Datum: window axis at the joint plane; x right, z up, y depth (mm).

- Half of a metering transformer's case, closed for good against an identical half turned 180° about z. 60,000 a year.
- Passes bars 60 × 20 flat or 50 × 10 upright, or a 44 cable; 3 kV test.
- Ring coil: radii 34.9 to 47.6, reaching y 18.2, on pads 1.4 thick.
- Terminal plates 8.8 × 1.5, reaching y 11.7: x ±22, underside z 54.25, with 5.5 collars and a 4.8 tag below.
- M4 screws with 7.8 washers enter from above at y 7.8 (1.2 N m); 2.7 wires or 9 lugs enter from the front (60 N).
- Square M3 nut 5.5 × 1.8: x 0, underside z 52.95.
- Terminal cover, 56.6 × 29.2 inside: stands on the case round the terminals; its M3 sealing screw enters the nut from above.
- Rating label 24.4 × 8.8, sunk in the front: x −24.8, z 32.
- Lipped clamp rails: 8.8 centres, 16 long, 3.4 high, from x ±32.8, z ±28.
- Feet: slots 11 × 2.8, 12 deep, at x ±33, z −50.95.
- M3 screws: x ±41.3, z ±44.4.

The half must insulate, locate every inner part and mate with its own copy. I mould it in flame-retardant PC, drawn along the window with 0.6° of draft, with 2.2 mm walls round the case and the window tunnel.

The right half of the seam carries a tongue and the left half a rebate, so two copies interlock when one is turned. A 60° ridge on the tongue starts an ultrasonic weld.

The plate groove is 9.3 mm wide at the seam with a flared mouth, so the plates slide in and the weld traps them. Its walls take the screw torque, and the ramped sill at its end, 1.65 mm thick at its foot, takes the wire's pull. The wire tunnel is 9.6 mm wide, leaving 2.7 mm beside an M4 screw, and an 8.2 mm well passes the washer.

The nut has its own flared pocket. Ribs on the diagonals, chamfered by 3 mm, lead the coil in. The rails are undercut toward each other and the screw wells open upward, which costs slides in the mould.

The part in CadQuery (millimetres):

```python
"""One half of the case, as the front one: the joint plane is y = 0, and the brief's depths run toward -y."""

from math import atan2, degrees, hypot, radians, tan
import cadquery as cq

WIDTH, HEIGHT, DEPTH = 101, 108.5, 43.6
HALF, TOP = DEPTH / 2, HEIGHT / 2
CORNER_R, EDGE_R, BLEND_R = 4, 0.5, 0.3
WALL, DRAFT = 2.2, 0.6
FLOOR = HALF - WALL
LEAN = HALF * tan(radians(DRAFT))
REBATE_H, TONGUE_H, TONGUE_PLAY = 1.1, 0.9, 0.15  # lapped ultrasonic seam
DIRECTOR_W, DIRECTOR_H, DIRECTOR_ANGLE = 0.7, 0.55, 60  # pointed energy director
DIRECTOR_TIP = DIRECTOR_W - 2 * DIRECTOR_H * tan(radians(DIRECTOR_ANGLE / 2))
FLAT_BAR = (61, 21)  # CT window for a bar 60 x 20
UPRIGHT_BAR = (11, 51)  # CT window for a bar 50 x 10 on edge
STEP = (51, 12.5)  # seat for a flat bar 50 wide: width, depth under the axis
CABLE_D = 45.6
HOLE_PITCH, HOLE_D = (82.6, 88.8), 7.4
HOLE_DEPTH, BOLT_D, TUBE_WALL = 10, 3.4, 1.5  # the corner holes step down to seat an M3 head, washer or nut
RIB_T, RIB_H, RIB_LEAD, COIL_PLAY = 1.2, 9, 3, 0.5  # ribs that lead the coil in and centre it
SLOT, SLOT_PITCH, SLOT_Z = (11, 2.8), 66, 3.3  # for push-in feet, a loose accessory
SLOT_DEPTH = 12
RAIL_L, RAIL_W, RAIL_H, RAIL_PITCH = 16, 2.8, 3.4, 8.8  # for the bar clamp, a loose accessory whose shoulder bears on their inner ends
RAIL_STARTS = {0: 32.8, 90: 28, 180: 32.8, 270: 28}  # direction: distance from the axis
TRACK, TRACK_TAPER = (8.8, 1.7), 0.2  # under the rails' lips
FIELD, FIELD_PITCH, FIELD_DEPTH = (10, 5.4), (49, 82.4), 0.3  # for the terminal marks
BADGE, BADGE_AT = (19.5, 8.8), (24.4, 32)
LABEL = (24.4, 8.8)
LABEL_AT = (-24.8, 32)
DECK_H, DECK_Y = 2.7, 13.5
BLOCK_X, BLOCK_W, BLOCK_H, BLOCK_R = 22, 12, 7.7, 1
WELL_Y, WELL_D = 7.8, 8.2  # screw and washer pass the well
ENTRY_SILL, ENTRY_TOP = 0.5, 5.4
ENTRY_W = 9.6
RAMP_L, WIRE_STOP_Y = 1.2, 2.5  # the sill rises to the plate; the wall that ends the tunnel holds the plate down
PLATE_W = 8.8
PLATE_L = 23.4
PLATE_T = 1.5
GROOVE_PLAY, POCKET_PLAY, END_PLAY, LEAD_IN = 0.25, 0.2, 0.15, 0.4
TAG_W = 4.8
SCREW_D = 4
M3_NUT = (5.5, 1.8)  # DIN 562 square nut: across flats, height
COVER_NUT_Z, NUT_BOX_W, NUT_PAD_T, M3_CLEAR = -1.3, 9, 0.9, 3.4
CORE_OD = 88.5
CORE_H = 30
BOX_WALL = 1
SPIGOT_H = 0.5
LID_PLAY = 0.3
BOX_PLAY = 0.4  # between the coil's core and the plastic box round it
WRAP_T = 0.2
WINDING_T = 1.4  # the enamelled wire, and 0.5 for its bow
TROUGH_H = BOX_WALL + CORE_H + LID_PLAY + SPIGOT_H
FLARE = TROUGH_H * tan(radians(DRAFT))
BOX_RO = CORE_OD / 2 + BOX_PLAY + BOX_WALL + FLARE
COIL_R = BOX_RO + WINDING_T + WRAP_T
FACE = cq.Plane((0, -HALF, 0), (1, 0, 0), (0, -1, 0))
INWARD = cq.Plane((0, -HALF, 0), (-1, 0, 0), (0, 1, 0))
BLOCKS = (-BLOCK_X, BLOCK_X)


def rounded_rect(width, height, radius):
    return cq.Sketch().rect(width, height).vertices().fillet(radius).reset()


def case_outline(inset=0):
    return rounded_rect(WIDTH - 2 * inset, HEIGHT - 2 * inset, CORNER_R - inset)


def window_outline(grow=0):
    outline = cq.Sketch().circle(CABLE_D / 2 + grow)
    for (w, h), y in ((FLAT_BAR, 0), (UPRIGHT_BAR, 0), (STEP, -STEP[1] / 2)):
        bar = rounded_rect(w + 2 * grow, h + 2 * grow, EDGE_R + grow)
        outline = outline.face(bar.moved(cq.Location((0, y, 0))))
    return outline.clean()


def window_opening(grow=0):
    """The window's outline with the corners between its parts rounded too."""
    (face,) = window_outline(grow)
    corners = [v for edge in face.Edges() if edge.Length() < 2 * EDGE_R for v in edge.Vertices()]
    between = [v for v in face.Vertices() if not any(v.isSame(corner) for corner in corners)]
    return cq.Sketch().face(face.fillet2D(EDGE_R - grow, between).outerWire())


def platform_outline(inset=0):
    deck_h, block_h = DECK_H + WALL / 2, BLOCK_H + WALL / 2
    return (
        cq.Sketch()
        .push([(0, TOP + DECK_H - inset - deck_h / 2)])
        .rect(2 * BLOCK_X, deck_h)
        .reset()
        .push([(x, TOP + BLOCK_H - inset - block_h / 2) for x in BLOCKS])
        .rect(BLOCK_W - 2 * inset, block_h)
        .reset()
        .clean()
    )


def seam_band(near, far, short=0):
    """The right half of the strip that lies between two depths under the skin of wall, platform and tunnel."""
    return (
        cq.Sketch()
        .face(case_outline(near))
        .face(platform_outline(near))
        .face(case_outline(far), mode="s")
        .face(platform_outline(far), mode="s")
        .face(window_outline(far - LEAN))
        .face(window_outline(near - LEAN), mode="s")
        # It stops short of the terminal plate and the cover nut
        .push([(BLOCK_X, TOP)])
        .rect(BLOCK_W + 2 * short, 2 * (PLATE_T + WALL / 2 + short), mode="s")
        .reset()
        .push([(0, TOP)])
        .rect(NUT_BOX_W + 2 * short, 2 * DECK_H, mode="s")
        .reset()
        .push([(short - WIDTH / 2, 0)])
        .rect(WIDTH, 2 * HEIGHT, mode="s")
        .reset()
        .clean()
    )


def make_pockets(xs, top, width, height, depth, taper=DRAFT):
    """Drafted blocks that go in from the seam, placed by their top edge."""
    return (
        cq.Workplane("XZ")
        .pushPoints([(x, top - height / 2) for x in xs])
        .rect(width, height)
        .extrude(depth, taper=taper)
    )


def make_track(start):
    """The room under a pair of rails' lips; its draft opens away from the window."""
    width, height = TRACK[0] - 2 * TRACK_TAPER, TRACK[1] - TRACK_TAPER
    return (
        cq.Workplane(cq.Plane((start, -HALF, 0), (0, 0, 1), (1, 0, 0)))
        .moveTo(0, height / 2)
        .rect(width, height)
        .workplane(offset=RAIL_L)
        .moveTo(0, TRACK[1] / 2)
        .rect(*TRACK)
        .loft()
    )


def make_wire_tunnel():
    """The room for a wire or lug, from the block's face to the wire stop; its origin is on the top of the case."""
    mouth = cq.Plane((0, -DECK_Y, 0), (-1, 0, 0), (0, 1, 0))
    tunnel = (
        cq.Workplane(mouth)
        .moveTo(0, (ENTRY_TOP + PLATE_T) / 2)
        .rect(ENTRY_W, ENTRY_TOP - PLATE_T)
        .extrude(DECK_Y - WIRE_STOP_Y, taper=DRAFT)
    )
    ramp_top, ramp_end = ENTRY_TOP - WALL, PLATE_T + LEAN
    ramp = (
        cq.Workplane(mouth)
        .moveTo(0, (ramp_top + ENTRY_SILL) / 2)
        .rect(ENTRY_W, ramp_top - ENTRY_SILL)
        .workplane(offset=RAMP_L)
        .moveTo(0, (ramp_top + ramp_end) / 2)
        .rect(ENTRY_W - 2 * RAMP_L * tan(radians(DRAFT)), ramp_top - ramp_end)
        .loft()
    )
    return tunnel.union(ramp)


def make_coil_rib():
    start, end = COIL_R + COIL_PLAY, (hypot(*HOLE_PITCH) - HOLE_D) / 2
    return (
        cq.Workplane(INWARD)
        .workplane(offset=WALL)
        .center((start + end) / 2, 0)
        .rect(end - start, RIB_T)
        .extrude(RIB_H, taper=DRAFT)
        .edges(">Y")
        .edges(">X")
        .chamfer(RIB_LEAD)
    )


# Tray
cavity = (
    cq.Workplane("XZ")
    .placeSketch(case_outline(WALL))
    .extrude(FLOOR, taper=DRAFT)
    .faces("<Y")
    .edges()
    .fillet(WALL / 2)
)
shell = (
    cq.Workplane("XZ")
    .placeSketch(case_outline())
    .extrude(HALF, taper=DRAFT)
    .faces("<Y")
    .edges()
    .fillet(EDGE_R)
    .cut(cavity)
)

# Inside: window tunnel, corner tubes, foot boxes, coil ribs and a pad under the cover nut
shell = shell.union(
    cq.Workplane(INWARD)
    .placeSketch(
        window_outline(WALL).moved(cq.Location((0, 0, WALL))),
        window_outline(WALL - LEAN).moved(cq.Location((0, 0, HALF))),
    )
    .loft()
)
for bore, length in ((HOLE_D, HOLE_DEPTH), (BOLT_D + 2 * LEAN, FLOOR)):
    shell = shell.union(
        cq.Workplane(INWARD)
        .workplane(offset=WALL)
        .rarray(*HOLE_PITCH, 2, 2)
        .circle(bore / 2 + TUBE_WALL)
        .extrude(length, taper=DRAFT)
    )
foot_box_h = SLOT_Z + SLOT[1] / 2 + TUBE_WALL - WALL / 2
shell = shell.union(
    cq.Workplane(INWARD)
    .workplane(offset=WALL / 2)
    .pushPoints([(x, WALL / 2 - TOP + foot_box_h / 2) for x in (-SLOT_PITCH / 2, SLOT_PITCH / 2)])
    .rect(SLOT[0] + 2 * TUBE_WALL, foot_box_h)
    .extrude(SLOT_DEPTH + TUBE_WALL - WALL / 2, taper=DRAFT)
)
diagonal = degrees(atan2(*HOLE_PITCH))
for angle in (90 + diagonal, 90 - diagonal, 270 + diagonal, 270 - diagonal):
    shell = shell.union(make_coil_rib().rotate((0, 0, 0), (0, 1, 0), angle))
shell = shell.union(
    cq.Workplane(INWARD)
    .workplane(offset=WALL / 2)
    .center(0, TOP - WALL + LEAN - NUT_PAD_T / 2)
    .rect(NUT_BOX_W, NUT_PAD_T)
    .extrude(FLOOR + WALL / 2, taper=DRAFT)
)

# Terminal platform, cored from inside
deck_lean = DECK_Y * tan(radians(DRAFT))
shell = shell.union(
    cq.Workplane("XZ")
    .placeSketch(
        platform_outline().vertices(">Y").fillet(BLOCK_R).reset(),
        platform_outline(deck_lean)
        .vertices(">Y")
        .fillet(BLOCK_R - deck_lean)
        .reset()
        .moved(cq.Location((0, 0, DECK_Y))),
    )
    .loft()
)
hollow_w = BLOCK_X - BLOCK_W / 2 - NUT_BOX_W / 2
hollow_x = (NUT_BOX_W + hollow_w) / 2
nut_top = TOP + COVER_NUT_Z + M3_NUT[1]
shell = shell.cut(
    make_pockets((-hollow_x, hollow_x), TOP + DECK_H - WALL, hollow_w, DECK_H + WALL, DECK_Y - WALL)
).cut(
    make_pockets((0,), nut_top, M3_CLEAR + POCKET_PLAY, M3_NUT[1] + POCKET_PLAY, DECK_Y - WALL)
)

# Cover nut's pocket with its flared mouth, and the sealing screw's hole
for flare, depth, taper in ((0, M3_NUT[0] / 2 + POCKET_PLAY, 0), (LEAD_IN, LEAD_IN, 45)):
    width, height = M3_NUT[0] + 2 * (POCKET_PLAY + flare), M3_NUT[1] + POCKET_PLAY + 2 * flare
    shell = shell.cut(make_pockets((0,), nut_top + flare, width, height, depth, taper))
shell = shell.cut(
    cq.Workplane("XY", origin=(0, 0, TOP)).circle(M3_CLEAR / 2).extrude(DECK_H + WALL, both=True)
)

# Plate groove with its flared mouth, over a channel for the collars and a notch for the tag
groove_w, groove_l = PLATE_W + 2 * GROOVE_PLAY, PLATE_L / 2 + END_PLAY
for flare, depth, taper in ((0, groove_l, DRAFT), (LEAD_IN, LEAD_IN, 45)):
    height = PLATE_T + POCKET_PLAY + END_PLAY + 2 * flare
    shell = shell.cut(
        make_pockets(BLOCKS, TOP + PLATE_T + POCKET_PLAY + flare, groove_w, height, depth, taper)
    )
for width, depth in ((SCREW_D + PLATE_T + 2 * LEAD_IN, groove_l), (groove_w, TAG_W / 2 + LEAD_IN)):
    shell = shell.cut(make_pockets(BLOCKS, TOP + PLATE_T / 2, width, 2 * WALL, depth))

# Wire tunnels and screw wells
for x in BLOCKS:
    shell = shell.cut(make_wire_tunnel().translate((x, 0, TOP)))
shell = shell.cut(
    cq.Workplane("XY", origin=(0, 0, TOP + ENTRY_TOP - WALL / 2))
    .pushPoints([(x, -WELL_Y) for x in BLOCKS])
    .circle(WELL_D / 2)
    .extrude(BLOCK_H)
)

# Window, corner holes, foot slots, marking fields and the label's recess
shell = shell.cut(
    cq.Workplane(INWARD)
    .placeSketch(window_opening(), window_opening(-LEAN).moved(cq.Location((0, 0, HALF))))
    .loft()
)
window_edges = shell.faces("<Y").val().innerWires()[0].Edges()
shell = shell.newObject(window_edges).fillet(BLEND_R)
for bore, length in ((HOLE_D, HOLE_DEPTH), (BOLT_D + 2 * LEAN, HALF)):
    shell = shell.cut(
        cq.Workplane(INWARD)
        .rarray(*HOLE_PITCH, 2, 2)
        .circle(bore / 2)
        .extrude(length, taper=DRAFT)
    )
shell = shell.cut(
    cq.Workplane(INWARD)
    .pushPoints([(x, SLOT_Z - TOP) for x in (-SLOT_PITCH / 2, SLOT_PITCH / 2)])
    .rect(*SLOT)
    .extrude(SLOT_DEPTH, taper=DRAFT)
)
shell = shell.cut(
    cq.Workplane(FACE)
    .rarray(*FIELD_PITCH, 2, 2)
    .rect(*FIELD)
    .pushPoints([BADGE_AT])
    .rect(*BADGE)
    .pushPoints([LABEL_AT])
    .rect(*(size + POCKET_PLAY for size in LABEL))
    .extrude(-FIELD_DEPTH)
)

# Four pairs of rails, undercut toward each other
for angle, start in RAIL_STARTS.items():
    rails = (
        cq.Workplane(FACE)
        .pushPoints([(start + RAIL_L / 2, y) for y in (-RAIL_PITCH / 2, RAIL_PITCH / 2)])
        .rect(RAIL_L, RAIL_W)
        .extrude(RAIL_H, taper=DRAFT)
        .faces("<Y")
        .edges()
        .fillet(BLEND_R)
        .cut(make_track(start))
    )
    shell = shell.union(rails.rotate((0, 0, 0), (0, -1, 0), angle))

# Seam: a rebate on the left, a tongue on the right
shell = shell.cut(
    cq.Workplane("XZ")
    .placeSketch(seam_band(WALL / 2, WALL + TONGUE_PLAY))
    .extrude(REBATE_H)
    .mirror("YZ")
)
shell = shell.union(
    cq.Workplane("XZ")
    .placeSketch(seam_band(WALL / 2 + TONGUE_PLAY, WALL, TONGUE_PLAY))
    .extrude(-TONGUE_H)
)
# The energy director is drawn as moulded; it melts and fills the gap to the other shell's rebate
middle = (WALL / 2 + TONGUE_PLAY + WALL) / 2
sections = []
for width, y in ((DIRECTOR_W, TONGUE_H), (DIRECTOR_TIP, TONGUE_H + DIRECTOR_H)):
    band = seam_band(middle - width / 2, middle + width / 2, TONGUE_PLAY)
    placed = cq.Workplane("XZ", origin=(0, y, 0)).placeSketch(band).val()
    sections.append(sorted(placed, key=lambda face: face.Area()))
for root, tip in zip(*sections):
    shell = shell.union(cq.Workplane(obj=cq.Solid.makeLoft([root.outerWire(), tip.outerWire()], True)))

result = shell
```
